This cap closes the aft end of a glider's pressure hull, 30 a year, with 10 MPa of sea water outside. Measured aft from the joint face, on the hull's axis with angles from the top, it meets these neighbours: the main hull, with a 238 mm bore, a face O-ring on a 249 mm circle in its own groove, six M5 threads on a 271 mm circle from 30°, and 14 mm flood holes on a 272 mm circle, every 7.5° from 37.5° to 322.5° except at the M5 threads, at the fairing's screws, and at 120° and 240°, where the hull carries anodes; a flooded tail fairing of 292 mm bore, with eight M4 screws 19 mm aft, from 22.5°; a 225 mm engine plate seated 20 mm aft, with four M4 screws on a 217 mm circle from 45°; and a valve block on the inner floor, 178 mm aft, with M4 screws 14.5 mm above and below the axis. Outside are an oil bladder on the axis (22 mm stem), eight fittings on a 110 mm circle from 22.5° (stems up to 18 mm), all 7/16-20 UNF, and two M4 anodes 24 mm either side. A sensor foot 52 mm wide crosses the flange 134 mm above the axis. Water must pass the flange.

Outside pressure sets the walls, and eight face-sealed fittings ask for a flat floor. I turn it from 6061-T6 billet and hard anodise it against the sea, with all threads and the joint face masked: the anodes protect the cap and its fittings only through bare metal, and the hull's two reach them through that face.

The barrel is 250 mm across and 7 mm thick: 10 × 125 / 7 = 179 MPa against a yield of 240. A domed shoulder thickens from there into an 18 mm floor. Treated as a clamped disc of 63 mm radius, the floor sees 0.75 × 10 × (63/18)² = 92 MPa before the holes' effect. A boss adds 8 mm round the axis for the bladder's longer stem and the anode threads.

The flange is 26 mm deep, which leaves room for the fairing's radial threads. A short spigot centres the cap in the hull. Twenty-nine 14 mm holes pierce the flange between the screws, outside the O-ring; 27 meet the hull's and let water through, and the two at 120° and 240° end against its anode threads. A flat-bottomed slot across its top takes the sensor foot. The barrel is bored wider behind the engine plate's seat, which saves weight.

The part in CadQuery (millimetres):

```python
"""Aft endcap: x to port, y up, z forward from the floor's outer face, so that the joint face is z = 196.

Stations count forward from the end of the glider's tail; z = 0 is station 610.
"""

import math
import cadquery as cq

FORE = (0, 0, 1)
AFT = (0, 0, -1)
EDGE = 0.5  # lead-in chamfer
M4_PITCH = 0.7
M5_CLEARANCE = 5.5
PORT_THREAD = 11.11  # 7/16-20 UNF, the thread of underwater bulkhead connectors


def polar(r, angle):
    """A place round the hull: the angle runs from the top toward port."""
    return (r * math.sin(math.radians(angle)), r * math.cos(math.radians(angle)))


def circle_of(r, count, first=0):
    return [polar(r, first + 360 * k / count) for k in range(count)]


FAIRING_R = 150
JOINT = 806
SEAT_WALL, SEAT_SLIP = 4, 0.2  # the tail fairing's wall where it is bored to slip over the flange, and the gap a side
RING_SCREW_ANGLES = [22.5 + 45 * k for k in range(8)]
AFT_RING = 787
SAIL_FLOOR = 134
SAIL_FOOT = 52
SAIL_CORNER = 6.5
HULL_R, HULL_WALL, FLANGE_R, FIT = 125, 7, FAIRING_R - SEAT_WALL - SEAT_SLIP, 0.05
ENDCAP_AT, ENDCAP_FLOOR, DOME, DOME_R, ENDCAP_FLANGE, SPIGOT = 610, 18, 105, 96, 26, 5
BOSS, BOSS_R, BOSS_FOOT_R = 8, 34, 43  # it thickens the floor round the bladder's port
ENDCAP_LENGTH, ENGINE_SEAT, ENGINE_SEAT_R, ENDCAP_MOUTH_R = JOINT - ENDCAP_AT, 176, 113, 104
SPIDER_SEAT_R = 119
AFT_BOLTS = circle_of(135.5, 6, 30)
PORTS = circle_of(55, 8, 22.5)
FLOOD_D, FLOOD_R = 14, 136
FLOOD_HOLES = [polar(FLOOD_R, 7.5 * k) for k in range(3, 46) if k % 6 != 3 and k % 8 != 4]  # clear of the sensor's foot, screws and bolts; all but those at 120 and 240 degrees go on through the hull's flange
AFT_ANODES = [(24, 0), (-24, 0)]
BARREL_R = HULL_R - HULL_WALL
ENGINE_SCREWS = circle_of(108.5, 4, 45)
MANIFOLD_SCREWS = [(0, 14.5), (0, -14.5)]


def tapped(at, along, depth):
    """A blind M4 hole to cut: its mouth, its way in and its full thread's depth."""
    core = (4 - M4_PITCH) / 2
    floor = depth + 3 * M4_PITCH
    body = (
        cq.Workplane("XZ")
        .polyline([(0, -1.5), (2, -1.5), (2, depth), (core, depth), (core, floor), (0, floor + 0.6 * core)])
        .close()
        .revolve(360, (0, 0, 0), (0, 1, 0))
    )
    return body.val().moved(cq.Location(cq.Plane(origin=at, normal=along)))


TAPPED_HOLES = [
    *[tapped((*p, -BOSS), FORE, 8) for p in AFT_ANODES],
    *[tapped((*p, ENGINE_SEAT), AFT, 8) for p in ENGINE_SCREWS],
    *[tapped((*polar(FLANGE_R, a), AFT_RING - ENDCAP_AT), (*polar(-1, a), 0), 10) for a in RING_SCREW_ANGLES],
    *[tapped((*p, ENDCAP_FLOOR), AFT, 10) for p in MANIFOLD_SCREWS],
]

# Across the top of the flange: the seat of the sensor's foot, and the way for its lead.
sail_slot = (
    cq.Workplane("XY")
    .box(SAIL_FOOT + 2 * SAIL_CORNER + 1, FAIRING_R - SAIL_FLOOR, ENDCAP_LENGTH + 1, centered=(True, False, False))
    .edges("|Z")
    .edges("<Y")
    .fillet(SAIL_CORNER)
    .translate((0, SAIL_FLOOR, 0))
)

port_holes = (
    cq.Workplane("XY", origin=(0, 0, -BOSS - 1))
    .pushPoints([(0, 0), *PORTS])
    .circle(PORT_THREAD / 2)
    .extrude(BOSS + ENDCAP_FLOOR + 2)
)

flange = cq.Workplane("XY", origin=(0, 0, ENDCAP_LENGTH - ENDCAP_FLANGE - 1))
bolt_holes = flange.pushPoints(AFT_BOLTS).circle(M5_CLEARANCE / 2).extrude(ENDCAP_FLANGE + 2)
flood_holes = flange.pushPoints(FLOOD_HOLES).circle(FLOOD_D / 2).extrude(ENDCAP_FLANGE + 2)

endcap = (
    cq.Workplane("XZ")
    # outside, from the boss to the spigot
    .moveTo(0, -BOSS)
    .lineTo(BOSS_R, -BOSS)
    .lineTo(BOSS_FOOT_R, 0)
    .lineTo(math.sqrt(HULL_R ** 2 - DOME ** 2), 0)
    .radiusArc((HULL_R, DOME), -HULL_R)
    .lineTo(HULL_R, ENDCAP_LENGTH - ENDCAP_FLANGE)
    .lineTo(FLANGE_R - 1, ENDCAP_LENGTH - ENDCAP_FLANGE)
    .lineTo(FLANGE_R, ENDCAP_LENGTH - ENDCAP_FLANGE + 1)
    .lineTo(FLANGE_R, ENDCAP_LENGTH - EDGE)
    .lineTo(FLANGE_R - EDGE, ENDCAP_LENGTH)
    .lineTo(SPIDER_SEAT_R - FIT, ENDCAP_LENGTH)
    .lineTo(SPIDER_SEAT_R - FIT, ENDCAP_LENGTH + SPIGOT - EDGE)
    .lineTo(SPIDER_SEAT_R - FIT - EDGE, ENDCAP_LENGTH + SPIGOT)
    # inside, from the spigot back to the floor
    .lineTo(ENGINE_SEAT_R + EDGE, ENDCAP_LENGTH + SPIGOT)
    .lineTo(ENGINE_SEAT_R, ENDCAP_LENGTH + SPIGOT - EDGE)
    .lineTo(ENGINE_SEAT_R, ENGINE_SEAT)
    .lineTo(ENDCAP_MOUTH_R, ENGINE_SEAT)
    .lineTo(ENDCAP_MOUTH_R, ENGINE_SEAT - 10)
    .lineTo(BARREL_R, ENGINE_SEAT - 34)
    .lineTo(BARREL_R, DOME)
    .radiusArc((BARREL_R - DOME_R + math.sqrt(DOME_R ** 2 - (DOME - ENDCAP_FLOOR) ** 2), ENDCAP_FLOOR), DOME_R)
    .lineTo(0, ENDCAP_FLOOR)
    .close()
    .revolve(360, (0, 0, 0), (0, 1, 0))
    .cut(sail_slot)
    .cut(port_holes)
    .cut(bolt_holes)
    .cut(flood_holes)
    .cut(cq.Workplane(obj=cq.Compound.makeCompound(TAPPED_HOLES)))
)

result = endcap
```
